- Frame of a robot joint: holds gear, motor and boards, and carries the next link on a side branch. Datum: turning seam, z toward the cap.
- Gear, from the seam: turning part 110 mm across up to z = 30; fixed ring 85 mm, seated at 42, sixteen M4 on 77 mm.
- Shaft: seal 42 × 4 at 42, bearing 47 × 7 at 48.5.
- From the cap: stator 85 × 25 at 58; bearing plate 97 mm at 88, four M3 on 91 mm; boards 97 mm across, with their plugs and ties up to 131; cap 116 mm at 133, four M3 on 105 mm.
- Branch: axis at z = 74, link seat 67 mm out, recess 88 mm, twelve M4 on 102 mm.
- Twelve M4 output screws on 102 mm, heads from 30 to 34, engage 8 mm. A key must reach them from the cap.
- Wires run from boards to branch.
- Small pieces: seam ring against splashes, in a groove 113 mm across from z = 6 to 8.5; O-ring 65 × 1.5 and a 4 mm dowel on 77 mm at the fixed ring's seat; 1 mm wave washer between seal and bearing, at 47.5; M4 key screw of the stator, on the branch's axis; 4 mm dowel on 102 mm in the link seat.
- 150 Nm; splashes; 6,000 a year.

Rooms open at three ends, and wires must pass behind the stator's seat. No solid core could be drawn from that way, so I cast the part in A356 in a metal die with sand cores. Fits, seats and threads are milled, and the outside is painted.

At 116 mm outside, a 109 mm bay leaves 3.5 mm of wall round the boards. The 111 mm skirt leaves 2.5 mm round the gear. A bulkhead from z = 42 carries the gear's fixed ring, with 7 mm of metal under the screw heads. Between stator and cable way stands a 5.8 mm wall.

Each output screw has an 8 mm pocket up to z = 42.5. An undone head can rise 8.5 mm there, enough to leave its thread, and the screw stays captive. Key holes of 5 mm continue to the rim. Where they run beside the stator they are opened to 6.5 mm above z = 56, so neither drill has to go the whole depth.

The model, in CadQuery:

```python
"""Large housing. Frame of motor and gear. The gear with its O-ring and dowel, the wave generator's screws, the shaft seal, the seam ring
and the output flange with its wire tube enter at the seam, the stator's key screw and the link's dowel at the branch; all else enters at the cap."""

import math
import cadquery as cq

PITCH = {2: 0.4, 2.5: 0.45, 3: 0.5, 4: 0.7, 5: 0.8, 6: 1, 12: 1, 14: 1, 20: 1.5}
CLEARANCE = {2: 2.4, 2.5: 2.9, 3: 3.4, 4: 4.5, 5: 5.5, 8: 9}
LEAD = 0.5
SEAM_GAP, STOCK, BRANCH_TAPER = 0.4, 1.5, 0.6
MARK_D, MARK_DEPTH, MARK_LENGTH = 1.5, 0.6, 3  # index marks at the seams, in line at the middle of each travel
SEAM_GROOVE = (1, 2.5)
KEY_SCREW = (4, 4)
KEY_HEAD = (5.5, 2.4)
KEY_SPOT_D = 6
KEY_GAP = 0.2
GLANDS = {0.8: (1, 0.6), 1: (1.5, 0.75), 1.5: (2, 1.15)}  # width and depth of an O-ring's face groove, by its cord
GASKET_RECESS = 1
RIM_LIP = 1
CARRIER_SCREW_ANGLE = 15
POST_ANGLE = 45

d, branch_z, branch_x, rim_z, blend = 116, 74, 64, 133, 5
cap_pcd, cap_screw, cap_sleeve = 105, (3, 8), (3.2, 4.5, 3)
# link face and output flange
boss_d, boss_h, pilot_d, spigot_h = 110, 3, 88, 3
bolt_pcd, bolts, bolt, grip, dowel, dowel_in = 102, 12, (4, 35), 8, (4, 16), 5
skirt_d, skirt_top = 111, 38
key_hole, head_pocket, key_angle, key_way, key_step = 5, 8, 0, 6.5, 56
# strain-wave gear, size 25
ring_top, spline_d, spline_top, spline_pcd, spline_screws, spline_screw = 30, 85, 42, 77, 16, (4, 12)
spot_d, spot_z, spline_ring = 7.5, 49, (65, 1.5)
# shaft, bearings and seal
shaft_seal, front = (35, 42, 4), ("6807-ZZ", 35, 47, 7)
spring_h, lip_d, lip_t, hub_d = 1, 39, 1.5, 53
# frameless motor
stator_d, stator_z = 85, 58
# cored rooms of the housing
floor_z, bay_d, bay_z, rim_bore, wall, chuck_way = 50, 109, (92, 119), 99, 4, 15
# rear carrier and brake
carrier_d, carrier_z, carrier_top, carrier_pcd, carrier_screw = 97, 88, 94.5, 91, (3, 12)

bolt_angle = 180 / bolts
pilot_depth = spigot_h + 1.5
groove_z = boss_h + 3
pocket_top = ring_top + bolt[0] + grip + 0.5
lip_z = spline_top + shaft_seal[2]
spring_z = lip_z + lip_t
front_z = spring_z + spring_h
hub_top = front_z + front[3]
gasket_z = rim_z - GASKET_RECESS


class Round(float):
    """The radius of a profile's corner; a plain number in its place is a chamfer."""


def revolved(profile):
    """A closed profile of (r, z) corners, turned about Z. Its first corner is a sharp one."""
    section = cq.Workplane("XZ").moveTo(*profile[0])
    for before, (r, z, *size), after in zip(profile, profile[1:], profile[2:] + profile[:1]):
        if not size:
            section = section.lineTo(r, z)
            continue
        corner = cq.Vector(r, z)
        back, onward = ((cq.Vector(*other[:2]) - corner).normalized() for other in (before, after))
        if isinstance(size[0], Round):
            setback = size[0] / math.tan(back.getAngle(onward) / 2)
        else:
            setback = size[0]
        start, end = corner + back * setback, corner + onward * setback
        section = section.lineTo(start.x, start.y)
        if isinstance(size[0], Round):
            section = section.tangentArcPoint((end.x, end.y), relative=False)
        else:
            section = section.lineTo(end.x, end.y)
    return section.close().revolve(360, (0, 0), (0, 1))


def band(inner_d, outer_d, low, high):
    """The profile of a plain ring."""
    return [(inner_d / 2, low), (outer_d / 2, low), (outer_d / 2, high), (inner_d / 2, high)]


def circle_of(pcd, count, start=0):
    """Places on a bolt circle."""
    angles = [math.radians(start + 360 * k / count) for k in range(count)]
    return [(pcd / 2 * math.cos(a), pcd / 2 * math.sin(a)) for a in angles]


def thread_depths(d, grip):
    """How deep a blind hole is tapped and drilled for a screw that goes in by grip."""
    tapped = round(grip + 1.5 * PITCH[d] + 0.1, 1)
    return tapped, round(tapped + 1.5 * PITCH[d] + 0.1, 1)


def bore(places, z, d, depth):
    """Cylinders that go down from z."""
    return cq.Workplane("XY", origin=(0, 0, z)).pushPoints(places).circle(d / 2).extrude(-depth)


def tap(places, z, d, grip):
    tapped, drilled = thread_depths(d, grip)
    return bore(places, z, d, tapped).union(bore(places, z, d - PITCH[d], drilled))


key_hole_places = circle_of(bolt_pcd, bolts, key_angle)  # one for each output screw, clear of the cap's screws
# The key holes that run through the wall beside the stator: they are opened out from the cap, so that neither drill is over 12 diameters long
key_way_places = [place for place in key_hole_places if place[0] < bolt_pcd / 3]
carrier_places = circle_of(carrier_pcd, 4, CARRIER_SCREW_ANGLE)
cap_places = circle_of(cap_pcd, 4, POST_ANGLE)
spline_places = circle_of(spline_pcd, spline_screws, 180 / spline_screws)
mark_x = MARK_DEPTH - MARK_D / 2 - d / 2  # on the side away from the branch

# What is cut from a link where a joint's output is bolted on: z = 0 at the seam, +z toward that joint.
# Two more marks on the branch, a quarter turn to each side of the middle of the travel
outside = boss_h + 4 * STOCK
link_cuts = (
    revolved([
        (0, boss_h - pilot_depth), (pilot_d / 2, boss_h - pilot_depth), (pilot_d / 2, boss_h, LEAD),
        (boss_d / 2, boss_h, LEAD), (boss_d / 2, 0), (d / 2 + 3, 0), (d / 2 + 3, outside), (0, outside)])
    .union(tap(circle_of(bolt_pcd, bolts, bolt_angle), boss_h, bolt[0], grip))
    .union(bore([(bolt_pcd / 2, 0)], boss_h, dowel[0], dowel_in + 1))
    .union(bore([(mark_x, 0), (0, mark_x), (0, -mark_x)], 1, MARK_D, MARK_LENGTH + 1))
)
# Where the next piece meets the housing's branch
branch_face = cq.Location(cq.Plane(origin=(branch_x, 0, branch_z), xDir=(0, 0, 1), normal=(1, 0, 0)))
link_cuts = cq.Workplane(obj=link_cuts.val().moved(branch_face))

# The outside of a T housing
reach = branch_x + boss_h
branch_axis = cq.Location(cq.Plane(origin=(0, 0, branch_z), xDir=(0, 0, -1), normal=(1, 0, 0)))
branch = cq.Solid.makeCone(d / 2 - BRANCH_TAPER, d / 2 + BRANCH_TAPER * (reach / branch_x - 1), reach).moved(branch_axis)
blank = (
    cq.Workplane("XY", origin=(0, 0, rim_z / 2))
    .cylinder(rim_z + d, d / 2)
    .rotate((0, 0, 0), (0, 0, 1), 180)
    .union(cq.Workplane(obj=branch))
    .edges().filter(lambda e: e.geomType() == "BSPLINE")
    .fillet(blend)
    .intersect(
        cq.Workplane("XY", origin=(0, 0, SEAM_GAP))
        .box(4 * d, 4 * d, rim_z - SEAM_GAP, centered=(True, True, False)))
)

# The cored rooms: gear room, motor room and board bay, and the cable way into the branch.
# Four flutes in the rim let a slim chuck down to the carrier's threads
skirt, recess, lip, seat = (size / 2 - STOCK for size in (skirt_d, spline_d, lip_d, stator_d + 1))
rim, bay, hub, end = rim_bore / 2 - STOCK, bay_d / 2, hub_d / 2, 2 * STOCK
sleeve = carrier_d / 2 - 0.2  # of the wall between the stator and the cable way
shell = skirt_d / 2 + wall
cable_way = (
    cq.Workplane("YZ", origin=(0, 0, branch_z))
    .circle(pilot_d / 2 - 1)
    .extrude(branch_x + boss_h + end)
    .cut(revolved([
        (0, 0), (shell, 0), (shell, spline_top, Round(3)), (sleeve, floor_z, Round(3)), (sleeve, bay_z[0] + 1), (0, bay_z[0] + 1)]))
)
core = (
    revolved([
        (0, -end), (skirt, -end), (skirt, skirt_top - STOCK, Round(2)), (recess, skirt_top - STOCK),
        (recess, spline_top - STOCK, Round(2)), (lip, spline_top - STOCK), (lip, hub_top + 1), (hub - 0.5, hub_top + 1),
        (hub, floor_z, Round(2)), (seat, floor_z, Round(2)), (seat, bay_z[0]), (bay, bay_z[0], Round(2)),
        (bay, bay_z[1], Round(3)), (rim, bay_z[1] + 4), (rim, rim_z + end), (0, rim_z + end)])
    .union(cable_way)
    .union(bore(carrier_places, rim_z + end, chuck_way, rim_z + end - bay_z[1] + 3))
)
housing = blank.cut(core)

# bores and the groove of the seam ring
bearing, seal, carrier, gasket = front[2] / 2, shaft_seal[1] / 2, carrier_d / 2 + 0.5, d / 2 - RIM_LIP
housing = housing.cut(revolved([
    (0, -1), (d / 2 - 1, -1), (d / 2 - 1, SEAM_GAP), (skirt_d / 2, SEAM_GAP, LEAD), (skirt_d / 2, skirt_top),
    (spline_d / 2, skirt_top, LEAD), (spline_d / 2, spline_top), (seal, spline_top, LEAD), (seal, lip_z),
    (lip_d / 2, lip_z), (lip_d / 2, spring_z), (bearing, spring_z), (bearing, hub_top, LEAD), (hub_d / 2 + 1, hub_top),
    (hub_d / 2 + 1, stator_z), (stator_d / 2, stator_z), (stator_d / 2, carrier_z, LEAD), (carrier, carrier_z),
    (carrier, bay_z[0] + 2), (rim_bore / 2, bay_z[0] + 2), (rim_bore / 2, gasket_z),
    (gasket, gasket_z), (gasket, rim_z + 1), (0, rim_z + 1)]))
housing = housing.cut(bore([(0, 0)], groove_z + SEAM_GROOVE[1], skirt_d + 2 * SEAM_GROOVE[0], SEAM_GROOVE[1]))

# O-ring, screws and dowel of the circular spline (pressed in here, before the gear comes), key screw of the stator
gland_width, gland_depth = GLANDS[spline_ring[1]]
key_seat = cq.Workplane("YZ", origin=(stator_d / 2 + KEY_GAP + KEY_SCREW[1], 0, branch_z))
housing = (
    housing
    .cut(revolved(band(spline_ring[0], spline_ring[0] + 2 * gland_width, spline_top, spline_top + gland_depth)))
    .cut(bore(spline_places, floor_z, CLEARANCE[spline_screw[0]], floor_z - spline_top + 1))
    .cut(bore(spline_places, carrier_z, spot_d, carrier_z - spot_z))
    .cut(cq.Workplane("XY", origin=(spline_pcd / 2, 0, spline_top)).circle(dowel[0] / 2).extrude(dowel_in + LEAD))
    # the thread ends short of the stator, and only the dog enters the keyway
    .cut(key_seat.circle(KEY_SPOT_D / 2).extrude(KEY_HEAD[1]))
    .cut(key_seat.circle(KEY_SCREW[0] / 2).extrude(-(KEY_SCREW[1] + 1)))
)

# The output screws are captive: undone, their heads rise into these pockets. With the cap off and the joint turned
# half a pitch at most, a straight key reaches all of them at once. A dead joint is wound there by its motor hub.
# A seized one is stripped from the cap down to the spline screws; the housing then lifts off the gear with shaft
# and wave generator, at any angle, and leaves the output screws in the open
housing = (
    housing
    .cut(bore(key_hole_places, pocket_top, head_pocket, pocket_top - ring_top))
    .cut(bore(key_hole_places, rim_z, key_hole, rim_z - skirt_top))
    .cut(bore(key_way_places, rim_z, key_way, rim_z - key_step))
    .cut(tap(carrier_places, carrier_z, carrier_screw[0], carrier_screw[1] - (carrier_top - carrier_z)))
    .cut(tap(cap_places, gasket_z, cap_screw[0], cap_screw[1] - cap_sleeve[2]))
    .cut(bore([(mark_x, 0)], SEAM_GAP + MARK_LENGTH, MARK_D, MARK_LENGTH + 1))
    .cut(link_cuts)
)

result = housing
```
